This case holds the motor and gears between a toy robot's wheels; 200,000 a year. Positions are (rear, up) from the axle line, in mm. It carries a 10 x 8 x 15 motor at (-3.3, 6.8), a fixed 1.0 gear pin at (3.7, 6.5), a turning 2.6 hub at (8.1, 11.9) and the inner ends of two separate 2.0 half-axles. It must clear an 11.9 output gear on each half-axle, which reaches out below into a sump of the shell. On the right it must also clear 11.0 gears on the gear pin and on the hub. On the left it must also clear an 11.0 gear that swings from the gear pin's line to (1.3, 10.3), and the 10.4 idler that this gear's pinion meets there, at (-5.3, 8.9). Side plates close it 14.3 either side of the middle. Their 1.5 pegs, 2.6 long, stand at (9.2, -0.5) and (-6.4, 11.1) right, (6.9, 16.3) and (9.2, -0.5) left; their 1.7 screws reach 5 deep at (10.4, 2.6) and (-0.6, 16) right, (-9.1, 2.6) and (10.1, 16.1) left. Peg spacing scatters by 0.15. Tooth forces reach 3.1 N, and a cell bay stands 12.9 behind the axle, sloping away at 45 degrees from 3.8 off centre. On the middle line its minus contact's tab reaches forward to 11.6 behind the axle, 2.4 to 2.7 up.

Everything hangs from one 1.1 mm web, 6.4 mm right of the middle. The mould parts there and each half cores one room: reduction gears on the right, motor and left-hand gears on the left. ABS holds its shape well and shrinks little, which suits the piece that sets the gear centres.

The motor slides into a 10 mm long tapered sleeve and fits closely only at its foot, with 0.02 mm to spare a side. The gear pin presses 3.5 mm deep into a 0.99 mm bore. The hub turns in a 2.7 mm bore and the half-axles in 2.1 mm ones, on posts that stand out from the web.

Two round holes a side would clash with the scatter in peg spacing. So one peg gets a round 1.48 mm hole and the other a slot of 1.48 x 1.88 that points at it. That leaves (1.88 - 1.5) / 2 = 0.19 mm each way against 0.15, and the slot's flanks still stop the plate turning.

CAD program (CadQuery, mm):

```python
"""Gearbox case.

x runs to the robot's left from its middle, y to the rear and z up. The axle line lies at y = -8, z = 12,
so a place (rear, up) in the brief is (y + 8, z - 12) here.
"""

import math
import cadquery as cq

RIGHT, LEFT = -1, 1
WALL = 1.3
RIB = 1.0
DRAFT = 0.7
FIT = 0.1  # a side, round a piece that only lies in its seat
FILM = 0.05  # on the diameter, widens the mouths of the screws' tapering pilot holes
SNUG = 0.1  # on the diameter of a bearing under a gear, whose fine teeth bear no more
LEAD = 0.3  # chamfers that lead a shaft or a peg in
GRIP = 0.02  # on the diameter, where the side plates' pegs press in; the plain gear pin gets half of it
AXLE = (-8, 12)  # y, z
MODULE = 0.4
CLOSE = 0.05  # the centres stand so much nearer than nominal, because the bearings' play lets the gears part
PINION_TEETH, GEAR_TEETH, OUTPUT_TEETH, IDLER_TEETH = 9, 26, 28, 24
TOOTH_FORMS = {PINION_TEETH: (0.4, 0.85, 1.4), GEAR_TEETH: (-0.3, 1, 1.25), OUTPUT_TEETH: (-0.15, 1, 1.4), IDLER_TEETH: (0, 1, 1.4)}  # shift, addendum, dedendum
GEAR_W = 1.4
PINION_W = 1.8
END_PLAY = 0.1
SHAFT_PLAY = 0.3
GEAR_PIN_D = 1
LAY_PIN_X = -4  # its inner end
CROSS_HUB_D, CROSS_HUB_L = 2.6, 6  # the cross gear's hub reaches through the web, which keeps the shaft in line while the plates go on
AXLE_D = 2
AXLE_X0 = 7.2
OUTPUT_HUB_L = 3
IDLER_W = 1.5
CROSS_REACH, CROSS_ANGLE, MOTOR_ANGLE = 14.4, 56, 177
SWING = -38  # the swinging gear's throw about the cross shaft: halfway it is clear of both output gear and idler
MOTOR_D = 10
MOTOR_FLATS = 8
MOTOR_L = 15
CASE_FRONT, CASE_REAR, CASE_BOTTOM, CASE_TOP, CASE_STEP_Y, CASE_STEP_Z = -17.3, 4.2, 8.8, 30.2, -11.5, 25.9
CASE_HEEL = 3.3  # its rear wall stands here at the foot, clear of the minus contact's tab
CASE_OUTLINE = [(-12, CASE_BOTTOM), (CASE_HEEL, CASE_BOTTOM), (CASE_HEEL, 17), (CASE_REAR, 19), (CASE_REAR, CASE_TOP), (-9.6, CASE_TOP), (CASE_STEP_Y, 28),
                (CASE_STEP_Y, CASE_STEP_Z), (-14.4, CASE_STEP_Z), (CASE_FRONT, 23), (CASE_FRONT, 14.3)]  # y, z
CASE_HALF = 14.3
WEB_X0 = -7.5
WEB_X1 = -6.4
CASE_WALL = {RIGHT: WALL, LEFT: 1.6}  # at the web
CASE_SCREWS = {RIGHT: [(2.4, 14.6), (-8.6, 28)], LEFT: [(-17.1, 14.6), (2.1, 28.1)]}  # the first of each side stands in a lobe
CASE_PEGS = {RIGHT: [(1.2, 11.5), (-14.4, 23.1)], LEFT: [(-1.1, 28.3), (1.2, 11.5)]}  # the first of each side goes into a round hole, the second into a slot
CASE_PEG_D, CASE_PEG_L, CASE_LOBE_D = 1.5, 2.6, 4.1
PEG_FLOAT = 0.2
NOTCH_TOP = 27.2
IDLER_NOTCH = [(-15, 15.6), (-9, 15.6), (-9, NOTCH_TOP), (-19, NOTCH_TOP), (-19, 17.6)]  # the left end is open over the idler
WIRE_NOTCH = [(-13.8, 23), (-9, 23), (-9, NOTCH_TOP), (-13.8, NOTCH_TOP)]  # and, deeper, where the motor's wires leave
GEAR_ROOM_R, SLEEVE_L, POST_D, CROSS_POST_D = 5.7, 10, 4.2, 5.8
MOTOR_SEAT = 0.02  # a side, at the foot of its sleeve
SMALL_SCREW_L = 6
SMALL_PILOT_D = 1.3
SMALL_BOSS_D = 3.5


def polar(centre, reach, angle):
    return centre[0] + reach * math.cos(math.radians(angle)), centre[1] + reach * math.sin(math.radians(angle))


def bearing(a, b):
    return math.degrees(math.atan2(b[1] - a[1], b[0] - a[0]))


def apex(a, to_a, b, to_b):
    """The point at these distances from a and b, left of the line from a to b."""
    base = math.dist(a, b)
    return polar(a, to_a, bearing(a, b) + math.degrees(math.acos((to_a**2 + base**2 - to_b**2) / (2 * to_a * base))))


def centres(count, mate_count):
    return MODULE * ((count + mate_count) / 2 + TOOTH_FORMS[count][0] + TOOTH_FORMS[mate_count][0]) - CLOSE


STAGE = centres(PINION_TEETH, GEAR_TEETH)
CROSS = polar(AXLE, CROSS_REACH, CROSS_ANGLE)
LAYSHAFT = apex(AXLE, centres(PINION_TEETH, OUTPUT_TEETH), CROSS, STAGE)  # also the swinging gear's place going forward
SWUNG = polar(CROSS, STAGE, bearing(CROSS, LAYSHAFT) + SWING)  # its place in reverse
MOTOR = polar(LAYSHAFT, STAGE, MOTOR_ANGLE)
GEAR_STEP = (GEAR_W + PINION_W + END_PLAY) / 2  # from one gear's plane to the next
OUTPUT_X = CASE_HALF - END_PLAY  # the outer faces of the last gears
THIRD_X = OUTPUT_X - GEAR_W - PINION_W  # the inner faces of the last compound gears
CROSS_GEAR_X = GEAR_STEP - THIRD_X  # the inner face of the cross gear's wheel
CROSS_HUB_X = CROSS_GEAR_X + CROSS_HUB_L
SWING_ARM_X = THIRD_X - 2 * END_PLAY  # where the swing arm rubs on the cross pinion


def rod_x(centre, x0, x1, d, draft=0):
    """A round bar or hole along x, d across at its start; with draft it grows toward its end."""
    length = abs(x1 - x0)
    start, way = cq.Vector(x0, *centre), cq.Vector(math.copysign(1, x1 - x0), 0, 0)
    if draft:
        return cq.Workplane(obj=cq.Solid.makeCone(d / 2, d / 2 + length * math.tan(math.radians(draft)), length, start, way))
    return cq.Workplane(obj=cq.Solid.makeCylinder(d / 2, length, start, way))


def grown(points, by):
    """A polygon with all its sides moved outward."""
    before, after = points[-1:] + points[:-1], points[1:] + points[:1]
    way = math.copysign(1, sum(p[0] * q[1] - q[0] * p[1] for p, q in zip(points, after)))
    corners = [(p, bearing(a, p), (bearing(p, b) - bearing(a, p) + 180) % 360 - 180) for a, p, b in zip(before, points, after)]
    return [polar(p, by / math.cos(math.radians(turn / 2)), heading + turn / 2 - 90 * way) for p, heading, turn in corners]


def rectangle(a0, a1, b0, b1):
    return [(a0, b0), (a1, b0), (a1, b1), (a0, b1)]


def ruled(a, b):
    """A solid with flat faces between two polygons, each a list of points in space."""
    outlines = [a, *([a[k - 1], a[k], b[k], b[k - 1]] for k in range(len(a))), b]
    faces = [cq.Face.makeFromWires(cq.Wire.makePolygon(points, close=True)) for points in outlines]
    return cq.Workplane(obj=cq.Solid.makeSolid(cq.Shell.makeShell(faces)))


def prism_x(points, x0, x1, draft=0):
    """A (y, z) outline at x0, drawn to x1; with draft it grows that way."""
    far = grown(points, abs(x1 - x0) * math.tan(math.radians(draft)))
    return ruled([(x0, y, z) for y, z in points], [(x1, y, z) for y, z in far])


def bore_x(centre, x0, x1, d, lead=LEAD):
    """A hole along x with a lead-in at x0."""
    length = abs(x1 - x0)
    plane = cq.Plane(origin=(x0, *centre), xDir=(math.copysign(1, x1 - x0), 0, 0), normal=(0, 0, 1))
    profile = [(0, 0), (0, d / 2 + lead), (lead, d / 2), (length, d / 2), (length, 0)]
    return cq.Workplane(plane).polyline(profile).close().revolve(360, (0, 0, 0), (1, 0, 0))


def motor_can(x0, x1, grow, draft=0):
    """The motor's outline, drawn along x; with draft it grows toward x1."""
    y, z = MOTOR
    flats = rectangle(y - MOTOR_FLATS / 2 - grow, y + MOTOR_FLATS / 2 + grow, z - MOTOR_D, z + MOTOR_D)
    return rod_x(MOTOR, x0, x1, MOTOR_D + 2 * grow, draft).intersect(prism_x(flats, x0, x1, draft))


def case_half(hand, x0, x1, inset, draft):
    """One side of the gearbox, inset under its outside, drawn from x0 to x1."""
    body = prism_x(grown(CASE_OUTLINE, -inset), x0, x1, draft)
    return body.union(rod_x(CROSS, x0, x1, 2 * (GEAR_ROOM_R + WALL - inset), draft)) if hand == RIGHT else body


def case_outside(hand, x0, x1, inset, draft):
    return case_half(hand, x0, x1, inset, draft).union(rod_x(CASE_SCREWS[hand][0], x0, x1, CASE_LOBE_D - 2 * inset, draft))


def locating_slot(hand, centre, room, x0, x1, w, draft=0):
    """An oblong that points at this side's first peg, w wide at x0; with draft it grows toward x1."""
    along = polar((0, 0), 1, bearing(CASE_PEGS[hand][0], centre))
    plane = cq.Plane(origin=(x0, *centre), xDir=(0, *along), normal=(math.copysign(1, x1 - x0), 0, 0))
    return cq.Workplane(plane).slot2D(2 * room + w, w).extrude(abs(x1 - x0), taper=-draft)


web, post_end, cross_post_end, sleeve_end = (WEB_X0 + WEB_X1) / 2, OUTPUT_X - OUTPUT_HUB_L - END_PLAY, CROSS_HUB_X - SHAFT_PLAY, WEB_X1 + SLEEVE_L

rooms = case_half(RIGHT, WEB_X0, RIGHT * (CASE_HALF + 1), CASE_WALL[RIGHT], DRAFT).union(
    case_half(LEFT, WEB_X1, LEFT * (CASE_HALF + 1), CASE_WALL[LEFT], DRAFT)
)
for hand in (RIGHT, LEFT):
    for centre in CASE_SCREWS[hand] + CASE_PEGS[hand][:1]:
        rooms = rooms.cut(rod_x(centre, hand * (CASE_HALF + 1), web, SMALL_BOSS_D, DRAFT))
    rooms = (
        rooms.cut(locating_slot(hand, CASE_PEGS[hand][1], PEG_FLOAT, hand * (CASE_HALF + 1), web, SMALL_BOSS_D, DRAFT))
        .cut(rod_x(AXLE, hand * post_end, web, POST_D, DRAFT))
        .cut(prism_x(rectangle(AXLE[0] - 1.3, AXLE[0] + 1.3, CASE_BOTTOM + 0.5, AXLE[1]), hand * post_end, web, DRAFT))
    )
rooms = (
    rooms.cut(rod_x(LAYSHAFT, LAY_PIN_X + WALL, web, POST_D, DRAFT))
    .cut(rod_x(CROSS, cross_post_end, web, CROSS_POST_D, DRAFT))
    .cut(motor_can(sleeve_end, web, RIB + 2 * FIT, DRAFT))
)

case = (
    case_outside(RIGHT, WEB_X1, RIGHT * CASE_HALF, 0, -DRAFT)
    .union(case_outside(LEFT, WEB_X1, LEFT * CASE_HALF, 0, -DRAFT))
    .cut(rooms)
    .cut(motor_can(WEB_X1, CASE_HALF, MOTOR_SEAT, DRAFT))
    .cut(motor_can(sleeve_end - 2 * LEAD, sleeve_end, FIT, 30))
    .cut(rod_x(MOTOR, WEB_X0, WEB_X1, 5.6))  # lets the pinion through
    .cut(bore_x(CROSS, WEB_X0, cross_post_end, CROSS_HUB_D + SNUG))
    .cut(bore_x(LAYSHAFT, WEB_X0, LAY_PIN_X, GEAR_PIN_D - GRIP / 2))
    .cut(rod_x(LAYSHAFT, WEB_X0, -CASE_HALF, 2 * GEAR_ROOM_R))
)
for centre in (LAYSHAFT, SWUNG):
    case = case.cut(rod_x(centre, SWING_ARM_X - 0.4, CASE_HALF, 2 * GEAR_ROOM_R, DRAFT))
for hand in (RIGHT, LEFT):
    mouth, peg_floor, (first_peg, second_peg) = hand * CASE_HALF, hand * (CASE_HALF - CASE_PEG_L - 0.4), CASE_PEGS[hand]
    case = case.cut(bore_x(AXLE, hand * post_end, hand * (AXLE_X0 - SHAFT_PLAY), AXLE_D + SNUG))
    for centre in CASE_SCREWS[hand]:
        case = case.cut(rod_x(centre, mouth, mouth - hand * (SMALL_SCREW_L - 0.2), SMALL_PILOT_D + FILM, -DRAFT))
    case = (
        case.cut(bore_x(first_peg, mouth, peg_floor, CASE_PEG_D - GRIP))
        .cut(locating_slot(hand, second_peg, PEG_FLOAT, mouth, peg_floor, CASE_PEG_D - GRIP))
        .cut(locating_slot(hand, second_peg, PEG_FLOAT, mouth - hand * LEAD, mouth, CASE_PEG_D - GRIP, 45))
    )
    # the output gear reaches down into its sump
    front, rear = polar(AXLE, GEAR_ROOM_R, 158), AXLE[0] + 6.3
    window = [front, polar(front, 6, 225), (rear, 0), (rear, front[1])]
    case = case.cut(prism_x(window, hand * (OUTPUT_X - GEAR_W - 0.5), mouth))
case = case.cut(prism_x(IDLER_NOTCH, OUTPUT_X - IDLER_W - 0.5, CASE_HALF)).cut(prism_x(WIRE_NOTCH, WEB_X1 + MOTOR_L, CASE_HALF, DRAFT))

result = case
```
